A loose ring is wanted as the fixed track for the axial rollers of a joint bearing. It slides down a 108 bore in the case and rests on a shoulder there, which is flat from 102.2 across outward; the rollers roll on its other face, 7 mm above the shoulder.

There are 20 of these rollers, 7.5 x 7.25 with 0.3 chamfers. They lie radially, centred 50.25 from the axis. Together they bring 17 kN, or up to 2.3 kN on the worst one when the joint is tilted. The turning flange's 93 journal ends just above the ring. Inside it, coupling parts swing out to 92.6 across. The ring must also stop 3 mm needles that stand on a 102 circle just behind it, in seats that notch the shoulder out to 105 across. Each bearing unit needs two, so 1,200 a year.

The worst roller, 2.3 kN over 6.65 mm of straight length, presses with about 1,800 MPa where it bears evenly. That calls for a hardened track: 100Cr6, turned and parted from tube, hardened, then ground outside and on both faces.

The outside is 107.98, a slip fit that lets the ring be pushed down by hand and lie flat on its shoulder. The thickness is the given 7. The rollers' centres, at 100.5 across, lie 0.85 inside the shoulder's flat, so the ring's inner rim dips under load and the rollers press harder at their outer ends. At worst the load grows from nothing at a roller's inner end to double the mean at its outer end. Its centre has then moved out by 6.65 / 6 = 1.1 and stands over the shoulder, between the needle seats, where it no longer tips the ring. Double the load per length presses with 1,800 x √2, about 2,550 MPa, still well under the 4,000 MPa that roller bearings are allowed at rest.

The bore is the real choice. It must clear the parts that swing to 92.6, yet carry the rollers' inner ends, whose straight part begins at 93.85 across. A 93.4 bore with a chamfer of only 0.2 starts the flat at 93.8, so the whole contact has flat track under it. At the outer rim there is room for a 0.3 chamfer, which leads the ring into its bore. The same width of face covers the needle ends completely.

CAD program (CadQuery, mm):

```python
"""Axial ring."""

import cadquery as cq

FIT = 0.02  # on the diameter of a slip fit or a press fit
BREAK = 0.3  # chamfer of small rims
RING_W = 7
MAIN_D = 7.5
RACE_D = 108  # the case's bore, in which the ring lies
JOURNAL_D = RACE_D - 2 * MAIN_D
RING_BORE = JOURNAL_D + 0.4
TRACK_EDGE = 0.2  # chamfer at the rims of the axial tracks

ring = (
    cq.Workplane("XY")
    .circle((RACE_D - FIT) / 2)
    .circle(RING_BORE / 2)
    .extrude(RING_W)
    .edges(cq.selectors.RadiusNthSelector(-1))
    .chamfer(BREAK)
    .edges(cq.selectors.RadiusNthSelector(0))
    .chamfer(TRACK_EDGE)
)

result = ring
```
